- This part is the hinge barrel of a sprung wheel arm under a cleaning robot. It is welded into the arm and turns on a fixed 16 mm pin.
- Datum: outer face of the frame rail, measured outboard along the pin.
- The arm is a 10 mm steel plate from 100 to 110; its hole is cut to suit this part.
- A fixed lug's inner face stands at 112.
- Two bought plastic bushes, one at each end: 16 bore, 18 outside, 12 long, flange 24 across and 1 thick. The flanges run against rail and lug.
- Motion: 8 degrees down, 5 up, at every bump.
- Load: wheel and spring together twist the arm by 52 N m, which the two bushes must take as a couple. They also push it up by 375 N (860 N at the tread less 485 N from the spring), in the plane of the arm's plate.
- Splashed with dirty water. Quantity 600 a year.

A 52 N m twist is best taken over a long base, so the barrel fills the gap between rail and lug. Of the 112 mm, the two flanges take 2 and running play takes 1, which leaves 109.

It is turned from S235 bright bar, which welds to the arm. One 18 mm bore runs right through. It is drilled under size on the lathe and reamed to 18 H7 only after welding, because the weld runs round the outer bush's seat and would pull a finished bore out of size. One pass of the reamer then puts both seats in line. A 0.5 mm chamfer at each end leads them in.

The outside is 28 mm, a 5 mm wall. If the whole twist bends the tube, the stress is 52,000 / 1,787 mm³ = 29 MPa, so strength is ample. The 28 mm end also backs the 24 mm flange fully. With the bushes about 98 mm apart, the couple loads each by some 530 N. The outer one lies in the arm's plane and takes the 375 N as well: 905 N, or 4.7 MPa on 16 × 12 mm of plastic, which is still light.

The part in FreeCAD (millimetres):

```python
"""Pivot tube.

Its rail end lies at z = 0, which is 1.5 outboard of the rail's outer face, and z points outboard.
RAIL_X (the middle of the rail's plate), ARM_X and PIVOT_TUBE_X are measured from the robot's middle, where the rail's outer face is at 154.
"""

import FreeCAD as App
import Part
from FreeCAD import Vector

LEAD = 0.5  # lead-in chamfers
PLATE = 8
RAIL_X = 150
ARM_X, ARM_T = 254, 10  # inner face of the swing arm, and its thickness
PIVOT_TUBE_D = 28
PIVOT_BUSH_D = 18
PIVOT_TUBE_X = RAIL_X + PLATE / 2 + 1.5
PIVOT_TUBE_L = ARM_X + ARM_T + 0.5 - PIVOT_TUBE_X


def turned(*outline):
    """A half section of (diameter, z) corners, revolved about z."""
    points = [Vector(d / 2, 0, z) for d, z in outline]
    section = Part.Face(Part.makePolygon(points + points[:1]))
    return section.revolve(Vector(0, 0, 0), Vector(0, 0, 1), 360)


def sleeve(outside, bore, length, lead=0):
    if not lead:
        return turned((bore, 0), (outside, 0), (outside, length), (bore, length))
    return turned((bore + 2 * lead, 0), (outside, 0), (outside, length), (bore + 2 * lead, length), (bore, length - lead), (bore, lead))


result = sleeve(PIVOT_TUBE_D, PIVOT_BUSH_D, PIVOT_TUBE_L, LEAD)
Part.show(result)
```
